Hose connection at the back of a small thread-cutting head.

- It sits in a round hole, 24 mm in diameter, through an aluminium plate 8 mm thick. The hole's axis is square to the plate. The connection must be airtight and stay put for good.
- Behind the plate it takes a soft suction hose of 26 mm bore. The hose has a plain end 22 mm long and is held by a worm-drive clip.
- About 40 m³/h of air passes, with cut thread and lint in it. Suction can reach 11 kPa at worst.
- The hose is pulled about whenever the head is adjusted, and comes off now and then for cleaning.
- There is no room for screws round the hole.
- We build 1,000 heads a year, with one of these in each.

With no room for screws, the tube is pressed in. The seat is 24.07 mm in a 24 mm hole and fills the plate's 8 mm. Even if the tube took all the squeeze, 0.07 / 24 x 70 GPa gives about 200 MPa, which 6061-T6 stands. A short taper at the front starts it straight.

Behind the seat the outside steps up to 26.5 mm. That shoulder stops the tube against the plate, so a push on the hose cannot drive it through. The same 26.5 mm stretches the hose by half a millimetre, which seals it before the clip is tightened. The spigot is 30 mm long: 22 mm for the hose and 8 mm clear of the plate. Its end is tapered over 2 mm, so the hose goes back on easily.

The bore is 21 mm straight through, with no step inside to hold thread. At 40 m³/h the air moves at 32 m/s. Everything is round, so it is turned from tube.

The model, in FreeCAD:

```python
"""Suction tube."""

import FreeCAD as App
import Part
from FreeCAD import Vector

PLATE_T, TUBE_SEAT, TUBE_PRESS, TUBE_BORE, TUBE_L = 8, 24, 0.07, 21, 30
HOSE_BORE = 26
SPIGOT_D = HOSE_BORE + 0.5


def section(points):
    """Half the section of a round piece, as (radius, z)."""
    corners = [Vector(r, 0, z) for r, z in points]
    return Part.Face(Part.makePolygon(corners + corners[:1]))


TUBE_PROFILE = [(TUBE_SEAT / 2 - 0.4, -PLATE_T), ((TUBE_SEAT + TUBE_PRESS) / 2, 1 - PLATE_T), ((TUBE_SEAT + TUBE_PRESS) / 2, 0),
                (SPIGOT_D / 2, 0), (SPIGOT_D / 2, TUBE_L - 2), (SPIGOT_D / 2 - 1, TUBE_L)]

tube = section([(TUBE_BORE / 2, -PLATE_T), *TUBE_PROFILE, (TUBE_BORE / 2, TUBE_L)]).revolve(Vector(0, 0, 0), Vector(0, 0, 1), 360)

result = tube
Part.show(result)
```
